- Holds the upper end of a cable loom where it leaves the hollow base axis of a robot arm, so that the twist stays in the free length below.
- Datum: the loom's axis, which is vertical, on the machined face of the turning casting.
- Loom: a soft sleeve 44 mm across, held by two cable ties 7.6 mm wide, 12 and 23 mm above the face.
- Casting: two M5 threads, 41 mm behind the axis and 14 mm to each side. The free floor is 54 mm wide and ends 57 mm behind the axis. The loom comes up through a 64 mm hole in it.
- Motion: the casting turns 170° each way, and about 0.7 m of loom below takes up the twist.
- Greasy, dusty surroundings.
- 300 a year.

The loom needs a flat back to be tied against and a foot on the casting, so one bent angle does both jobs. It is 2 mm DC01, laser cut, bent once and zinc plated, which needs no tooling.

The upright's outer face stands 22 mm from the axis and just touches the 44 mm sleeve, so the ties don't pull the loom off centre. Two ties, one above the other, hold it over a length and resist turning better than one. Each passes through a pair of slots 36 mm apart. The slots are 3 by 9 mm, room for a 7.6 mm tie.

The foot is 48 mm wide and reaches 50 mm behind the axis, inside the free floor's outer edges. The bend overhangs the loom's hole by up to 10 mm in the middle, and the foot rests on the floor behind the hole and at both sides. Its two 5.5 mm holes sit 28 mm apart, so the screws also stop the clamp from turning with the loom. All corners that a cable could meet are rounded.

The part in build123d (millimetres):

```python
"""Turret loom clamp. The origin lies on the casting's face, 22 mm behind the loom's axis; y points toward the loom and z up."""

import math
from typing import NamedTuple
from build123d import *

LEAD_IN = 0.5
PITCH = {3: 0.5, 4: 0.7, 5: 0.8, 6: 1, 8: 1.25, 10: 1.5, 12: 1.75, 16: 2}
CLEAR = {3: 3.4, 4: 4.5, 5: 5.5, 6: 6.6, 8: 9, 10: 11, 12: 13.5, 16: 18}
DECK_Z = 385
RISER_D = 44
CLAMP_T = 2
CLAMP_HALF = 24
CLAMP_TIE_HALF = 18


def lift(view, u, v, h):
    """The point (u, v) of a view, h along the third axis."""
    return Vector({"xy": (u, v, h), "xz": (u, h, v), "yz": (h, u, v)}[view])


def contour(corners, inset=0.0):
    """Start, middle and end of each rounded corner (u, v, radius) of an outline, moved inward by inset."""
    p = [Vector(u, v) for u, v, _ in corners]
    hand = math.copysign(1, sum(a.cross(b).Z for a, b in zip(p, p[1:] + p[:1])))
    arcs = []
    for k, (_, _, r) in enumerate(corners):
        a, b = (p[k] - p[k - 1]).normalized(), (p[(k + 1) % len(p)] - p[k]).normalized()
        turn = math.atan2(a.cross(b).Z, a.dot(b))
        tip = p[k] + Vector(-a.Y - b.Y, a.X + b.X) * (hand * inset / (1 + a.dot(b)))
        r = max(r - math.copysign(1, turn * hand) * inset, 1) if r else 0
        leg = r * math.tan(abs(turn) / 2)
        arcs.append((tip - a * leg, tip + (b - a).normalized() * (r / math.cos(turn / 2) - r), tip + b * leg))
    return arcs


def outline(view, corners, h=0.0, inset=0.0):
    arcs = [[lift(view, q.X, q.Y, h) for q in arc] for arc in contour(corners, inset)]
    edges = []
    for arc, following in zip(arcs, arcs[1:] + arcs[:1]):
        if (arc[0] - arc[2]).length > 1e-6:
            edges.append(Edge.make_three_point_arc(*arc))
        if (arc[2] - following[0]).length > 1e-6:
            edges.append(Edge.make_line(arc[2], following[0]))
    return Face(Wire(edges))


def oblong(u0, u1, v0, v1, r=0):
    return [(u0, v0, r), (u1, v0, r), (u1, v1, r), (u0, v1, r)]


def grid(us, vs):
    return [(u, v) for u in us for v in vs]


class Holes(NamedTuple):
    """Like holes in a face. kind: through, blind, flat (bottom), ream, tap, tap through, tap only (in a bore). head: counterbore (d, depth). above: metal over the face."""
    plane: Plane
    points: list
    d: float
    depth: float
    kind: str = "through"
    head: tuple = ()
    above: float = 0
    fine: float = 0

    @property
    def pitch(self):
        return self.fine or PITCH[self.d]

    @property
    def drill(self):
        """Diameter and full depth of the drilled hole."""
        if self.kind.startswith("tap"):
            return round(self.d - self.pitch, 2), self.depth + (3 * self.pitch if self.kind == "tap" else 0.5)
        return (round(self.d - 0.2, 1), self.depth + 1) if self.kind == "ream" else (self.d, self.depth + 0.5 * (self.kind == "through"))

    def places(self, high=0):
        return [self.plane.location * Pos(u, v, high - (self.head[1] if self.head else 0)) for u, v in self.points]

    def solids(self):
        d, deep = self.drill
        if self.kind == "tap only":
            return [at * stepped([(self.d, self.depth)], 0, 0) for at in self.places()]
        steps = [self.head] * bool(self.head) + [(self.d, self.depth)] * (self.kind in ("tap", "ream")) + [(self.d if self.kind == "tap through" else d, deep)]
        tool = stepped(steps, self.above, 0 if self.kind == "flat" else 0.3 * d)
        return [self.plane.location * Pos(u, v) * tool for u, v in self.points]


FIT = "H7"


def ledges(steps):
    """The width of the ledge before each inner seat that has room for a lead-in, by the seat's diameter."""
    return {b[0]: (a[0] - b[0]) / 2 for a, b in zip(steps, steps[1:]) if FIT in b and a[0] - b[0] > 4 * LEAD_IN}


def stepped(steps, above, point, lead=0):
    profile, z, leads = [(0, above)], above, {**dict.fromkeys(ledges(steps), LEAD_IN), steps[0][0]: lead}
    for d, depth, *_ in steps:
        profile += [(d / 2 + leads.get(d, 0), z), (d / 2, z - leads.get(d, 0)), (d / 2, -depth)]
        z = -depth
    return Solid.revolve(Face(Wire.make_polygon([(r, 0, h) for r, h in dict.fromkeys(profile + [(0, z - point)])])), 360, Axis.Z)


class Panel(NamedTuple):
    """A flat of a sheet piece. holes: (u, v, d); windows: outlines; flanges: (a, b, angle, Panel), bent up on the left of the edge a to b."""
    corners: list
    holes: list = []
    windows: list = []
    flanges: list = []


def flat_of(panel):
    with BuildSketch() as sketch:
        add(outline("xy", panel.corners))
        for u, v, d in panel.holes:
            with Locations((u, v)):
                Circle(d / 2, mode=Mode.SUBTRACT)
        for window in panel.windows:
            add(outline("xy", window), mode=Mode.SUBTRACT)
    return sketch.sketch


def edge_place(a, b):
    return Pos(*a) * Rot(0, 0, math.degrees(math.atan2(b[1] - a[1], b[0] - a[0])))


def flange_place(flange, t):
    """Where a flange lies, seen from the panel that carries it."""
    a, b, angle, _ = flange
    centre = 2 * t if angle > 0 else -t
    return edge_place(a, b) * Pos(0, 0, centre) * Rot(angle, 0, 0) * Pos(0, 0, -centre)


def fold(panel, t, at=Location()):
    """Adds a panel t thick, its bends and its flanges to the piece in hand."""
    extrude(at * flat_of(panel), t, dir=Plane(at).z_dir)
    for a, b, angle, flange in panel.flanges:
        edge, centre = at * edge_place(a, b), 2 * t if angle > 0 else -t
        hinge = Plane(edge * Pos(0, 0, centre))
        revolve(edge * outline("xz", oblong(0, math.dist(a, b), 0, t)), Axis(hinge.origin, hinge.x_dir * math.copysign(1, angle)), abs(angle))
        fold(flange, t, at * flange_place((a, b, angle, flange), t))


def drilled(points, size):
    return [(u, v, CLEAR[size]) for u, v in points]


def angle_bracket(u0, u1, foot, holes, leg):
    """A foot with M5 holes, and a leg whose outer face stands on v = 0."""
    bend = -2 * CLAMP_T
    return Panel([(u0, -foot, 8), (u1, -foot, 8), (u1, bend, 0), (u0, bend, 0)], drilled(holes, 5), [], [((u0, bend), (u1, bend), 90, leg)])


def tab(long, high, holes=(), windows=()):
    return Panel([(0, 0, 0), (long, 0, 0), (long, high, 2), (0, high, 2)], list(holes), list(windows))


def cut_out(at, size, r=2):
    return oblong(at[0] - size[0] / 2, at[0] + size[0] / 2, at[1] - size[1] / 2, at[1] + size[1] / 2, r)


TURRET_CLAMP_AT = Pos(-RISER_D / 2, 0, DECK_Z + 1) * Rot(0, 0, -90)  # its place on the casting, whose own origin lies on the loom's axis, 386 mm below the machined face
TURRET_CLAMP_TAPS = Holes(Plane(TURRET_CLAMP_AT), grid((-14, 14), (-19,)), 5, 10, "tap")
TURRET_CLAMP_TIES = grid((CLAMP_HALF,), (8, 19))
TURRET_CLAMP = angle_bracket(-CLAMP_HALF, CLAMP_HALF, 28, TURRET_CLAMP_TAPS.points, tab(2 * CLAMP_HALF, 27, [],
                             [cut_out((u + way * CLAMP_TIE_HALF, v), (3, 9), 0.5) for u, v in TURRET_CLAMP_TIES for way in (-1, 1)]))

with BuildPart() as clamp:
    fold(TURRET_CLAMP, CLAMP_T)

result = clamp.part
```
